Two leaf springs hold this carrier, and a magnet shakes it 0.5 mm at 50 Hz with a feeder's deck on top. Keep it light. Sizes run from a fixed stop pin's axis, the centreline and the deck's underside.

- Leaves, on both ends: 32 mm wide, middles 20.5 mm down, 14 mm behind and 101 mm in front, tops leaning back 6° and 16°. M3 screws 16 mm up the leaf, 18 mm apart.
- Pin: 8 mm, its top 6 mm down; it allows 0.6 mm each way.
- Deck: M4 screws 41 mm in front, 15 mm either side, and 65 mm in front, central. Its tail ends 182 mm behind. Held 166 mm from its end, the tail rings at an estimated 83 Hz.
- Armature's spacer: 10 mm down, M3 screws 72.7 mm in front, 9 mm either side. No flux may bypass the magnet's gap.

Tubes and nozzle add 7 N. Yearly need: 500.

Light and non-magnetic means aluminium: a 6061 bar, 40 × 10 mm and about 111 mm long on top, weighs 0.12 kg. The width takes the 32 mm leaves and leaves 3 mm of metal outside the deck's M4 threads. Both ends are milled to the leaves' slants.

The deck's tail decides the top face. If the deck touched only near its screws, 223 mm of tail would be free instead of 166. Its frequency would fall by (166/223)², from 83 Hz to close to the 50 Hz drive. So the top is milled 0.1 mm hollow in front of a 6 mm land at the rear end, and rises again to the front end. Tightening the screws springs the deck down onto that land.

The stop pin stands in a 9.2 mm hole, which gives the 0.6 mm each way. The hole goes right through, and the pin reaches 4 mm into it.

The model, in OpenSCAD:

```openscad
// Carrier. x = 0 is the deck's front edge, 171 mm in front of the stop pin's axis;
// z = 0 is the carrier's underside, 10 mm below the deck's underside.

$fn = 96;

TAP_DRILL = 2.5;  // M3
RUN_OUT = 2;  // drilled hole beyond a blind thread
TABLE_Z = 48;  // the placement machine's feeder table
DECK_Z = TABLE_Z + 60;
DECK_T = 6;
DECK_SCREWS = [[-130, -15], [-130, 15], [-106, 0]];
FOOT_T = 10;
BODY_T = 3;
BODY_Z = TABLE_Z + FOOT_T;
FLOOR_Z = BODY_Z + BODY_T;
LEANS = [6, 16];  // rear and front
SEATS = [-185, -70];
BLOCK_T = 10;
CARRIER_W = 40;
HOLLOW = 0.1;  // the screws spring the deck onto the carrier's rear land, so its tail can't slap
HOLLOW_L = 40;
LAND = 6;
LEAF_HOLES = [32, 18];
LEAF_TAP = 7.5;
BASE_TOP = FLOOR_Z + BLOCK_T;
CARRIER_Z = DECK_Z - DECK_T - BLOCK_T;
LEAF_Z = (BASE_TOP + CARRIER_Z) / 2;
AIR_GAP = 0.7;
LIMIT = [-171, 0];
LIMIT_D = 8;
LIMIT_PLAY = 0.6;
POLE_X = -104;
LEG = 10;
ARMATURE_X = POLE_X + AIR_GAP + LEG / 2;
ARMATURE_Y = [-9, 9];
eps = 0.01;

// x of a leaf seat (0 rear, 1 front) at height h above the carrier's underside
function seat_x(i, h) = SEATS[i] + (LEAF_Z - CARRIER_Z - h) * tan(LEANS[i]);

// A blind thread from z = 0 downward, with its tap drill's hole.
module tapped(d, depth) {
    core = TAP_DRILL / 2;
    end = depth + RUN_OUT;
    rotate_extrude()
        polygon([
            [0, eps], [0, -end - 0.6 * core], [core, -end],
            [core, -depth], [d / 2, -depth], [d / 2, eps]
        ]);
}

// The plane that a leaf lies on (0 rear, 1 front): z up the leaf, x forward and square to it.
module seat(i) {
    translate([SEATS[i], 0, LEAF_Z - CARRIER_Z])
        rotate([0, -LEANS[i], 0])
            children();
}

// A bar with slanted ends and a hollow in its top; its underside is z = 0.
module spring_block(width) {
    top = seat_x(0, BLOCK_T);
    rotate([90, 0, 0])
        linear_extrude(width, center = true)
            polygon([
                [seat_x(0, 0), 0],
                [seat_x(1, 0), 0],
                [seat_x(1, BLOCK_T), BLOCK_T],
                [top + LAND + HOLLOW_L, BLOCK_T - HOLLOW],
                [top + LAND, BLOCK_T - HOLLOW],
                [top + LAND, BLOCK_T],
                [top, BLOCK_T]
            ]);
}

module through_hole(d) {
    translate([0, 0, -1])
        cylinder(d = d, h = BLOCK_T + 2);
}

difference() {
    spring_block(CARRIER_W);

    // the leaves' upper screws
    for (i = [0, 1], y = [-1, 1] * LEAF_HOLES[1] / 2)
        seat(i)
            translate([0, y, LEAF_HOLES[0] / 2])
                rotate([0, i == 0 ? -90 : 90, 0])
                    tapped(3, LEAF_TAP);

    for (p = DECK_SCREWS)
        translate(p) through_hole(4);
    for (y = ARMATURE_Y)
        translate([ARMATURE_X, y]) through_hole(3);
    translate(LIMIT) through_hole(LIMIT_D + 2 * LIMIT_PLAY);
}
```
